If a tube breaks in the centrifuge, its contents must stay inside the bucket, and the user must see the damage before opening it. We need a cap that is screwed on by a gloved hand.

Heights are from the bucket's rim. The bucket has an external M112 × 2 thread over the top 7 mm. Under it a 4 mm relief leads down to two ears, whose tops are 11 mm below the rim and reach 66 mm from the centre. A silicone ring, 3 mm thick and 101.8 to 112 mm across, lies between rim and cap and should be squeezed by about 13%. Inside, an adapter's central stem ends 19 mm above the rim, and tube caps reach 11 mm above it, up to 49.3 mm from the centre.

The bucket swings about an axis 37 mm below the rim, in a bay whose upright wall has a radius of 74.5 mm round the hanging bucket's centreline. Spinning presses the cap toward the bucket. It is autoclaved repeatedly at 121 °C, and wiped with 70% ethanol. Quantity: 2,400 a year.

Clear plastic and repeated steam together point to polysulfone; polycarbonate is clear too, but steam breaks it down. At 2,400 a year a mould is worth its price, and it forms the thread as well.

The internal thread starts 8 mm below the rim. Above it a shelf stops 2.6 mm over the rim, so the 3 mm seal is squeezed by 0.4 mm, or 13%. Spinning presses the cap down, so the thread only has to hold it against the seal.

The top is a shallow dome. Its middle is 21 mm above the rim inside, 2 mm over the adapter's stem. A flat top at that height would strike the bay when the bucket swings. With its outer edge rounded, the dome sweeps about 73 mm and clears the bay by 1.5 mm.

Walls are about 2.5 mm throughout, so that they cool evenly. Twenty-four ribs round the skirt give a wet glove some grip.

CAD program (FreeCAD, mm):

```python
"""Bucket cap. Z = 0 is the axis on which the bucket swings, 37 below its rim; Z points up, out of the bucket."""

import math

import FreeCAD as App
import Part
from FreeCAD import Vector

PIVOT_R = 113
SAMPLE_R = 188
BUCKET_BORE = 50.3
BUCKET_RIM = 37
BUCKET_FLOOR = PIVOT_R - SAMPLE_R
EAR_Z = (-22, 4, 26)
THREAD_R = 56
RELIEF_W = 4
CAP_WALL = 2.5
SEAL_T = 3
SEAL_SQUEEZE = 0.4
STEM_H = 131


def outline(points):
    """A flat face in the XZ plane through corners (r, z) or (r, z, radius)."""
    corners = [Vector(p[0], 0, p[1]) for p in points]
    spans = []  # where each corner begins and ends
    arcs = []
    for i, (point, corner) in enumerate(zip(points, corners)):
        if len(point) == 2:
            spans.append((corner, corner))
            arcs.append(None)
            continue
        radius = point[2]
        back = (corners[i - 1] - corner).normalize()
        ahead = (corners[(i + 1) % len(corners)] - corner).normalize()
        half = back.getAngle(ahead) / 2
        reach = radius / math.tan(half)
        start, end = corner + back * reach, corner + ahead * reach
        middle = corner + (back + ahead).normalize() * (radius / math.sin(half) - radius)
        spans.append((start, end))
        arcs.append(Part.Arc(start, middle, end).toShape())

    edges = []
    for i, arc in enumerate(arcs):
        if arc:
            edges.append(arc)
        edges.append(Part.LineSegment(spans[i][1], spans[(i + 1) % len(spans)][0]).toShape())
    return Part.Face(Part.Wire(edges))


def turned(points):
    """A solid of revolution about Z through corners (r, z) or (r, z, radius)."""
    return outline(points).revolve(Vector(0, 0, 0), Vector(0, 0, 1), 360)


THREAD_Z = EAR_Z[2] + RELIEF_W
SEAL_SEAT = BUCKET_RIM + SEAL_T - SEAL_SQUEEZE
CAP_FOOT, CAP_EAVES, CAP_TOP = THREAD_Z - 1, 49.5, BUCKET_FLOOR + STEM_H + 2 + CAP_WALL
CAP_ROOM = [(THREAD_R, CAP_FOOT), (THREAD_R, SEAL_SEAT), (BUCKET_BORE + 0.6, SEAL_SEAT), (BUCKET_BORE + 0.4, CAP_EAVES, 2), (12, CAP_TOP - CAP_WALL, 30), (0, CAP_TOP - CAP_WALL)]

cap = turned([*CAP_ROOM, (0, CAP_TOP), (12.3, CAP_TOP, 32), (BUCKET_BORE + 2.9, CAP_EAVES + 2, 4.5), (BUCKET_BORE + 3.1, SEAL_SEAT + CAP_WALL),
              (THREAD_R + CAP_WALL, SEAL_SEAT + CAP_WALL, 2), (THREAD_R + CAP_WALL + 0.3, CAP_FOOT)])

# finger ribs
ribs = []
for i in range(24):
    angle = math.radians(i * 360 / 24)
    foot = Vector((THREAD_R + 2.2) * math.cos(angle), (THREAD_R + 2.2) * math.sin(angle), CAP_FOOT)
    ribs.append(Part.makeCone(1.6, 1.3, 10, foot))

result = cap.multiFuse(ribs).removeSplitter()
Part.show(result)
```
